A camera head turns on two ball bearings round a fixed steel spindle. This part keeps their inner rings apart.

- Bearings: 6008, 40 × 68 × 15 mm. The inner rings are 49 mm across at their faces, and stand 8 mm apart.
- The spindle is 39.99 mm in diameter there.
- The outer rings have their own spacer, also 8 mm long, with a 61 mm bore. It turns with the head, and this part does not.
- An M35 locknut, tightened to 80 N m, clamps both inner rings and this part in one stack. The stack must not loosen in frost.
- Greased and sealed in. Quantity: 120 a year.

The clamp force sets the material. An M35 nut at 80 N m presses with about 80 / (0.2 × 0.035) = 11.4 kN. I turn the ring from C45 steel, the same family as spindle and bearings, so that it shrinks with them in the cold and does not loosen the stack.

The length is 8 mm, equal to the outer spacer. If the two differed, tightening the nut would load the balls sideways, so both end faces are turned square and the lengths matched.

The outside is 48 mm. It stays within the inner ring's 49 mm face and 6.5 mm away from the turning spacer. The bore is 40.1 mm and slides over the spindle. Edges are broken by 0.3 mm. The remaining face of 464 mm² carries the clamp at 25 MPa.

The part in build123d (millimetres):

```python
"""Pan inner spacer."""

from build123d import *

SPINDLE_D = 40
PAN_BEARING_W = 15
PAN_BEARINGS = (707, 730)


def outline(points, radius=0, plane=Plane.XY, inset=0):
    """A polygon with rounded corners; a third number on a point is that corner's own radius."""
    flat = [p[:2] for p in points]
    if sum(a[0] * b[1] - b[0] * a[1] for a, b in zip(flat, flat[1:] + flat[:1])) < 0:
        flat.reverse()
    with BuildSketch(plane) as s:
        Polygon(*flat, align=None)
        for r in sorted({p[2] if len(p) > 2 else radius for p in points} - {0}):
            fillet([s.vertices().sort_by_distance((*p[:2], 0))[0] for p in points if (p[2] if len(p) > 2 else radius) == r], r)
        if inset:
            offset(amount=-inset)
    return s.sketch


def turned(*points, plane=Plane.XY, mode=Mode.ADD):
    """Revolves a profile of (diameter, z) about z; a third number chamfers that corner."""
    corners = []
    for before, p, after in zip(points[-1:] + points[:-1], points, points[1:] + points[:1]):
        here = Vector(p[0] / 2, p[1])
        corners += [here + (Vector(q[0] / 2, q[1]) - here).normalized() * p[2] for q in (before, after)] if len(p) > 2 else [here]
    section = outline([(c.X, c.Y) for c in corners], plane=Plane(plane.origin, plane.x_dir, -plane.y_dir))
    revolve(section, Axis(plane.origin, plane.z_dir), mode=mode)


inside = SPINDLE_D + 0.1
outside = 48
length = PAN_BEARINGS[1] - PAN_BEARINGS[0] - PAN_BEARING_W
edge = 0.3

with BuildPart() as p:
    turned(*[(d, z, edge) if edge else (d, z) for d, z in ((inside, 0), (outside, 0), (outside, length), (inside, length))])

result = p.part
```
